- Keeps fingers and loose straps out of a drive belt that runs beside the tote in a robot's fork head.
- Datum: the head's centreline, the top of its base plate, and the open end of its side wall.
- The side wall's inner face is at 284 mm. Moving belt parts come in to 260 mm.
- The belt's end pulley turns 32 mm back from the open end, with a radius of 18.4 mm over its flanges.
- Sliding arm plates pass overhead, with their lower edges 92 mm up. The three on this side lie at 221 to 226, 242 to 247 and 263 to 268 mm, and end 12 mm back when drawn in.
- It stands on the tote tray's foot, 2 mm up, which reaches out to 237 mm. Three M4 screws there are at 228 mm sideways, 52, 322 and 612 mm back.
- Another guard takes over 643 mm back.
- Openings no wider than 4 mm (ISO 13857).
- 200 a year.

The guard has to close two sides, toward the tote and toward the open end, so one sheet with two folds does it. It is 2 mm 5052 aluminium, laser-cut, which folds well and can stay bare indoors.

The upright web stands 240 mm from the centreline, 20 mm clear of the moving belt parts. Its top is 89 mm up, 3 mm below the edges of the sliding plates. The nearest plate runs 2 mm further out than the web, so the slot between them is 3.6 mm wide. With the top at 88 mm it would be 4.5 mm, 0.5 mm over the limit.

When the plates run out, the belt behind them lies open from above. Even with the arms drawn in, a 16 mm gap between the outermost plate and the side wall leads over the end flange to the pulley, so the 4 mm limit is missed from above in any position. A fixed lid over the belt would still need a slot at least 12 mm wide, for the clamp that ties the belt to the plates. The arms may therefore move only in an aisle fenced off from people, with an interlocked gate that stops them. The brief names no such fence, so the lead engineer must decide on it before the robot runs. At the bottom a 17 mm foot folds inward onto the tray's foot, with three 4.5 mm holes for the tray's screws.

At the open end a 40 mm flange folds outward and stops 2 mm short of the side wall. It stands about 7.5 mm clear of the pulley. The flange and its bend reach down past the web's lower edge, to 3 mm above the base plate. If they ended 4 mm above that edge, a 10 mm gap would stay open right in front of the pulley. A 2 mm relief parts them from the foot, so that both can be folded. The web runs 642 mm back, to within 1 mm of the next guard.

The model, in FreeCAD:

```python
"""Far belt guard. Stands on the tray's foot and closes the drive belt's way toward the tote and the open end.

y = 0 is the head's centreline, and the far side is +y. The side wall's open end is x = 22, with the head behind it toward -x; the top of the base plate is z = 1000.
"""

import math
import FreeCAD as App
import Part
from FreeCAD import Vector

CLEAR = {3: 3.4, 4: 4.5, 5: 5.5, 6: 6.6, 8: 9, 10: 11, 12: 13.5, 14: 15.5}  # ISO 273 medium
SHEET = 2  # covers, trays and guides
RING_Z = 936
RING = (90, 210, 25)  # crossed roller ring: bore, outside, width
SLEW_PULLEY_H = 29
HEAD_X1 = 22
HEAD_Z = RING_Z + RING[2] + SLEW_PULLEY_H
BASE_T = 10
HEAD_Y = 284
TRAY_X0 = -620
TRAY_SCREWS_X = (-590, -300, -30)
TRAY_SCREW_Y = 228
GUARD_Y = 240
GUARD_Z = 1089


def flange(hinge, u, v, length, along, t=SHEET, r=SHEET):
    """A right-angled bend and the flat after it, extruded by the vector along.
    hinge: the bend's centre. The bend turns from its u side to its v side, and the flat runs on toward -u."""
    mid = (u + v) * math.sqrt(0.5)
    outer, inner = r + t, r
    a, b = hinge + u * outer, hinge + v * outer
    c, d = b - u * length, hinge + v * inner - u * length
    e, f = hinge + v * inner, hinge + u * inner
    section = Part.Wire([
        Part.Arc(a, hinge + mid * outer, b).toShape(),
        Part.LineSegment(b, c).toShape(),
        Part.LineSegment(c, d).toShape(),
        Part.LineSegment(d, e).toShape(),
        Part.Arc(e, hinge + mid * inner, f).toShape(),
        Part.LineSegment(f, a).toShape(),
    ])
    return Part.Face(section).extrude(along)


low, end = HEAD_Z + BASE_T + 3 * SHEET, HEAD_X1 - 8
foot, toe = end - 4 * SHEET, HEAD_Z + BASE_T + 3  # the foot's end, with a bend relief beside it, and the end flange's lower edge

corners = [(TRAY_X0, low), (foot, low), (foot, low + SHEET), (foot + SHEET, low + SHEET), (foot + SHEET, toe), (end, toe), (end, GUARD_Z), (TRAY_X0, GUARD_Z)]
points = [Vector(x, GUARD_Y, z) for x, z in corners]
web = Part.Face(Part.makePolygon(points + points[:1])).extrude(Vector(0, -SHEET, 0))

foot_flange = flange(
    Vector(TRAY_X0, GUARD_Y - 2 * SHEET, low), Vector(0, 1, 0), Vector(0, 0, -1),
    GUARD_Y - 2 * SHEET - TRAY_SCREW_Y + 9, Vector(foot - TRAY_X0, 0, 0))
end_flange = flange(
    Vector(end, GUARD_Y + SHEET, toe), Vector(0, -1, 0), Vector(1, 0, 0),
    HEAD_Y - GUARD_Y - 2 * SHEET, Vector(0, 0, GUARD_Z - toe))
guard = web.multiFuse([foot_flange, end_flange]).removeSplitter()

for x in TRAY_SCREWS_X:
    guard = guard.cut(Part.makeCylinder(CLEAR[4] / 2, SHEET, Vector(x, TRAY_SCREW_Y, low - 2 * SHEET)))

result = guard
Part.show(result)
```
